Both ends of a robot's hollow aluminium arm are open and sharp-edged. One cap design should close either end.

- Arm's end face: 120 wide, 72 high, corners R10, sides bulged by 2. Its top is flat for 25 either side of the middle, then falls by 1 toward the sides; its underside is flat. Its walls are 10 thick.
- M3 threads in that face, 7 deep, at ±45 across and ±29.5 up from its centre.
- The arm swings at up to 450°/s near people's hands: no sharp edges, no screw heads standing out.
- One end face lies 60 from the shoulder axis, and a fixed conduit stands 100 from that axis. The cap must swing past it.
- No load but knocks. Indoors, 5 to 40 °C.
- 2,000 a year, two to each arm.

At 2,000 a year a mould pays, and it gives the rounded shape in one step. ABS stands the knocks.

The cap continues the arm's outline and rises 11 mm, with a 5 mm radius round its outer edge. A raised shield in the middle adds 3 mm. When the arm swings, the cap's widest point passes about 91 mm from the shoulder axis, 9 mm clear of the conduit.

It is a shell with 2.5 mm walls, hollow under the shield as well, so that no thick spot sinks as it cools. The sides have 2° of draft, and the mould parts at the rim.

Four pockets take the M3 screws out of reach. Each pocket's floor is 2.5 mm thick and rests on the arm's end face, so the screw squeezes plastic against metal and doesn't bend the shell. A screw 8 mm long then has 5.5 mm in the arm.

The brief rules out sharp edges, and the shield's top edge and the mouths of the four pockets would be sharp if left plain. So the shield's edge is rounded by 1 mm and the pocket mouths by 0.5 mm. This is also why the cap's outer radius is 5 mm: at 6 mm, the curve of its corners would run into the rounded mouths of the lower pockets.

CAD program (FreeCAD, mm):

```python
"""End cap. The origin is the centre of the arm's end face; x runs across the arm, y up, and z out of its end."""

import FreeCAD as App
import Part
from FreeCAD import Vector
import math

CLEAR = {3: 3.4, 4: 4.5, 5: 5.5, 6: 6.6}
ARM_W, ARM_H, ARM_CORNER, ARM_BULGE, ARM_FLAT, ARM_FALL = 120, 72, 10, 2, 25, 1
CAP_H, CAP_EDGE, CAP_WALL, CAP_DRAFT, SHIELD_H = 11, 5, 2.5, 2, 3
SHIELD_EDGE, SINK_EDGE = 1, 0.5  # radii of the shield's top edge and the pocket mouths
SHIELD = [(37, 27), (33, 4), (12, -23)]
CAP_SCREWS, CAP_SINK = [(y, z) for y in (-45, 45) for z in (-29.5, 29.5)], 6.4
tan = lambda degrees: math.tan(math.radians(degrees))


def both_sides(half):
    """A closed outline from its right half, listed from bottom to top."""
    return [*half, *[(-x, y) for x, y in reversed(half) if x]]


def line(start, end):
    return Part.LineSegment(start, end).toShape()


def arc(centre, start, end):
    """The shorter arc about centre from start to end."""
    radius = start.distanceToPoint(centre)
    middle = centre + (start + end - centre * 2).normalize() * radius
    return Part.Arc(start, middle, end).toShape()


def edges_at(shape, z):
    """The level edges at height z."""
    return [e for e in shape.Edges if abs(e.CenterOfMass.z - z) < 1e-4]


def cone(r, z0, z1, angle, x=0, y=0):
    """Radius r at z0, narrowing down toward z1."""
    return Part.makeCone(r - (z0 - z1) * tan(angle), r, z0 - z1, Vector(x, y, z1))


def arm_outline(inset=0, height=0):
    """Bulged sides and a slightly crowned top; the arm's width lies along x, its height along y."""
    y, z = ARM_W / 2 - inset, ARM_H / 2 - inset
    r = ARM_CORNER - inset
    side = Part.Circle(
        Vector(y - ARM_BULGE, -z, height),
        Vector(y, 0, height),
        Vector(y - ARM_BULGE, z - ARM_FALL, height),
    )
    side_c, side_r = side.Center, side.Radius
    crown_r = ((y - ARM_BULGE - ARM_FLAT) ** 2 + ARM_FALL ** 2) / (2 * ARM_FALL)
    crown_c = Vector(ARM_FLAT, z - crown_r, height)

    # centres of the lower and upper corner roundings
    low_y = r - z
    low = Vector(side_c.x + math.sqrt((side_r - r) ** 2 - (low_y - side_c.y) ** 2), low_y, height)
    span = crown_c - side_c
    along = ((side_r - r) ** 2 - (crown_r - r) ** 2 + span.Length ** 2) / (2 * span.Length)
    across = math.sqrt((side_r - r) ** 2 - along ** 2)
    span.normalize()
    high = side_c + span * along + Vector(-span.y, span.x, 0) * across

    # where the roundings meet their neighbours
    p0 = Vector(low.x, -z, height)
    p1 = side_c + (low - side_c).normalize() * side_r
    p2 = side_c + (high - side_c).normalize() * side_r
    p3 = crown_c + (high - crown_c).normalize() * crown_r
    p4 = Vector(ARM_FLAT, z, height)

    flip = lambda p: Vector(-p.x, p.y, p.z)
    right = [(low, p0, p1), (side_c, p1, p2), (high, p2, p3), (crown_c, p3, p4)]
    left = [(flip(c), flip(b), flip(a)) for c, a, b in reversed(right)]
    return Part.Wire(
        [arc(*a) for a in right] + [line(p4, flip(p4))] + [arc(*a) for a in left] + [line(flip(p0), p0)]
    )


def shield_outline(inset, height):
    """The shield's rounded outline, moved inward by inset."""
    points = [Vector(x, y, height) for x, y in both_sides(SHIELD[::-1])]
    radii = [5, 40, 5, 5, 40, 5]
    normals = []
    for i, p in enumerate(points):
        d = (points[(i + 1) % len(points)] - p).normalize()
        normals.append(Vector(d.y, -d.x, 0))
    arcs = []
    for i, (p, r) in enumerate(zip(points, radii)):
        n0, n1 = normals[i - 1], normals[i]
        centre = p - (n0 + n1) * (r / (1 + n0.dot(n1)))
        arcs.append((centre, centre + n0 * (r - inset), centre + n1 * (r - inset)))
    edges = []
    for i, a in enumerate(arcs):
        edges += [arc(*a), line(a[2], arcs[(i + 1) % len(arcs)][1])]
    return Part.Wire(edges)


def cap_body(wall=0):
    """The end cap as a solid; with a wall, the room inside it."""
    high = CAP_H - wall
    body = Part.makeLoft([arm_outline(wall), arm_outline(wall + high * tan(CAP_DRAFT), high)], True, True)
    body = body.makeFillet(CAP_EDGE - wall, edges_at(body, high))
    z0, z1 = high - 0.5, high + SHIELD_H
    shield = Part.makeLoft([shield_outline(wall, z0), shield_outline(wall + (z1 - z0) * tan(20), z1)], True, True)
    body = body.fuse(shield)
    if wall:  # bosses round the screw pockets, their seams turned into the cap's wall
        return body.cut([
            cone(CAP_SINK / 2 + wall, CAP_H, 0, CAP_DRAFT, x, y).rotated(
                Vector(x, y, 0), Vector(0, 0, 1), math.copysign(90, y))
            for x, y in CAP_SCREWS
        ])
    body = body.makeFillet(SHIELD_EDGE, edges_at(body, z1))
    # the pockets run on into the air, and each rounding follows its whole mouth from the edge nearest the cap's middle
    body = body.cut([cone(CAP_SINK / 2 + 0.33, CAP_H + 1, CAP_WALL, CAP_DRAFT, *p) for p in CAP_SCREWS])
    mouths = []
    for x, y in CAP_SCREWS:
        spot = Part.Vertex(x, y - math.copysign(CAP_SINK / 2, y), CAP_H)
        mouths.append(min(body.Edges, key=lambda e: e.distToShape(spot)[0]))
    return body.makeFillet(SINK_EDGE, mouths)


cap = cap_body().cut(cap_body(CAP_WALL))
cap = cap.cut([Part.makeCylinder(CLEAR[3] / 2, CAP_WALL, Vector(x, y, 0)) for x, y in CAP_SCREWS])

result = cap
Part.show(result)
```
